At the top of a robot's upper arm, this part joins the arm's two side plates to the bearing on which the arm twists. With z up from the shoulder's centre along the arm's axis, the bearing's 25 mm inner ring ends at z = -31.5; a pulley above it has a 25 mm pilot that reaches 1 mm lower and six M3 threads on a 17 mm circle, and a fixed ring, 34 mm inside, surrounds the place down to z = -34. The plates' inner faces are at x = 18 and -27, with M4 holes at y = 14 and -14 and 4 mm dowel holes at y = 6.5 and -6.5, all at z = -41; a motor begins at z = -53. The elbow's drive puts up to 19 N m about x into the plates, in both directions, and the shoulder's drive, which swings the whole arm through this part, up to 40. Five are needed a year.

The block has two jobs: clamp the bearing's inner ring against the pulley, and be the root of both plates.

For the first, a neck of 28.5 mm rises through the fixed ring with 2.7 mm to spare and presses on the inner ring alone. Its recess is 1.3 mm deep, so the pulley's 1 mm pilot stops 0.3 short of the floor, and the six screws clamp the ring rather than the pilot.

For the second, the body is 45 x 40 x 12 mm, from z = -35 to -47. It clears the fixed ring by 1 mm and the motor by 6. The plates' holes lie at mid height, which leaves 4 mm of metal above and below an M4 thread. If one plate took all 40 N m, its dowels would carry 40 / 0.013 = 3.08 kN each, 154 MPa on 4 x 5 mm of hole. 6061-T6, which yields at 240, bears that, so I mill it from ordinary plate. The M3 heads are sunk 4 mm from below, and an 8 mm hole runs through the middle.

CAD program (CadQuery, mm):

```python
"""Upper arm block."""

import math
import cadquery as cq

DOWEL_FIT = 0.02  # the reamer for a pressed m6 dowel is so much under its size
LEAD_IN = 0.3
BEARINGS = {"6805": (25, 37, 7)}  # bore, outside, width
DRIVE_X, IDLE_X = 18, -27  # inner faces of the plates
EYE_R = 20
ARM_SCREWS_AT = ((-14, -41), (14, -41))
ARM_DOWELS_AT = ((-6.5, -41), (6.5, -41))
ARM_TOP = -35
TOP_BLOCK_T = 12
YOKE_END = -31.5
ARM_BEARING = "6805"


def tap(d, pitch, length):
    """Tapped holes: blind with room for the tap's lead."""
    thread_end = -length - 1.6 * pitch
    floor = thread_end - 1.6 * pitch
    r = (d - pitch) / 2
    tip = floor - r * math.tan(math.radians(20))
    return (
        cq.Workplane("XY")
        .polyline([(0, 0), (0, d / 2), (thread_end, d / 2), (thread_end, r), (floor, r), (tip, 0)])
        .close()
        .revolve(360, (0, 0), (1, 0))
    )


def dowel_seat(d, depth):
    """A bore for a pressed dowel, with a lead-in at its mouth."""
    r = (d - DOWEL_FIT) / 2
    return (
        cq.Workplane("XY")
        .polyline([(0, 0), (0, r + LEAD_IN), (-LEAD_IN, r), (-depth - 0.5, r), (-depth - 0.5, 0)])
        .close()
        .revolve(360, (0, 0), (1, 0))
    )


def make_upper_arm_block():
    """The pulley's pilot stops short of its recess's floor, so that the screws clamp the bearing's inner ring."""
    seat = BEARINGS[ARM_BEARING][0]
    block = (
        cq.Workplane("XY", origin=((DRIVE_X + IDLE_X) / 2, 0, ARM_TOP - TOP_BLOCK_T))
        .rect(DRIVE_X - IDLE_X, 2 * EYE_R)
        .extrude(TOP_BLOCK_T)
        .edges("|Z")
        .fillet(2)
    )
    boss = cq.Workplane("XY", origin=(0, 0, ARM_TOP)).circle((seat + 3.5) / 2).extrude(YOKE_END - ARM_TOP)
    block = (
        block.union(boss)
        .faces(">Z")
        .workplane(origin=(0, 0, YOKE_END))
        .circle(seat / 2)
        .cutBlind(-1.3)
        .faces(">Z")
        .edges(cq.selectors.RadiusNthSelector(0))
        .chamfer(LEAD_IN)
        .faces(">Z")
        .workplane(origin=(0, 0, YOKE_END))
        .hole(8)
        .faces("<Z")
        .workplane(origin=(0, 0, ARM_TOP - TOP_BLOCK_T))
        .polarArray(17 / 2, 0, 360, 6)
        .cboreHole(3.4, 6, 4)
    )

    for tool, places in ((tap(4, 0.7, 10 - 2), ARM_SCREWS_AT), (dowel_seat(4, 5), ARM_DOWELS_AT)):
        if places is ARM_SCREWS_AT:
            tool = tap(4, 0.7, 8)
        for y, z in places:
            block = block.cut(tool.translate((DRIVE_X, y, z)))
            block = block.cut(tool.mirror("YZ").translate((IDLE_X, y, z)))
    return block


result = make_upper_arm_block()
```
